Inside each fork of a pallet truck an arm with a load roller swings down to lift the fork. This is the pin it swings on.

- All positions are from the fork's middle, along the pin.
- The arm turns on two bushes, 20 mm bore and 25 mm long, centred at ±60.75 mm.
- Steel plates in the fork hold the pin, each with a reamed 20 mm bore from 75 to 87 mm. Each plate has a 6.6 mm hole in its mid-plane, running up from its lower edge into the bore; that edge is 16 mm below the axis.
- The fork's outer faces are at ±92 mm. Its 5 mm sides, outside the plates, each have a 20.5 mm hole in line with the bores. Nothing may stand out, as pallet blocks pass 8 mm away. The pin goes in from the side.
- Load: 16 kN across the pin, shared by both bushes, with 38° of swing at each lift.
- The pin must neither turn nor wander.
- Make 600 a year.

Each bush puts 8 kN on the pin, 20 mm inboard of its support plate's middle. That is 162 N m, and on a 20 mm pin 207 MPa. Mild steel would be close to yield, so the pin is 42CrMo4 from quenched and tempered bar.

It is a plain pin, 19.96 mm in diameter for a slip fit, and 182 mm long, so each end lies 1 mm inside the fork's face. A head or a circlip would stand in the pallet's way or need room inside. Instead, an M6 thread is tapped across the pin, 10 mm from one end, where a screw comes up through the support plate. It stops both turning and sliding. The cross hole sits inside the plate, outboard of the highly bent length.

The bar is faced, given 1 mm chamfers for entry, tapped, ground and blackened.

The model, in CadQuery:

```python
"""Arm pivot. It lies along z, with the fork's middle at z = 0; the thread opens toward -y, which is down in the fork."""

import cadquery as cq

PITCH = {3: 0.5, 4: 0.7, 5: 0.8, 6: 1, 8: 1.25, 10: 1.5}
RUN = 0.04
SHEET = 5
PLATE = 12
FORK_W = 184
BIG_PIN = 20
DOUBLER_Y = FORK_W / 2 - SHEET - PLATE
PIVOT_SCREW_Y = DOUBLER_Y + PLATE / 2


def tapped(body, plane, d, depth):
    """Blind thread, with the tap drill's hole two pitches deeper."""
    return body.copyWorkplane(plane).cboreHole(d - PITCH[d], d, depth, depth + 2 * PITCH[d])


pivot = (
    cq.Workplane("XY", origin=(0, 0, 1 - FORK_W / 2))
    .circle((BIG_PIN - RUN) / 2)
    .extrude(FORK_W - 2)
    .faces("|Z")
    .edges()
    .chamfer(1)
)
pivot = tapped(pivot, cq.Workplane("XZ", origin=(0, -BIG_PIN / 2, PIVOT_SCREW_Y)), 6, 12)

result = pivot
```
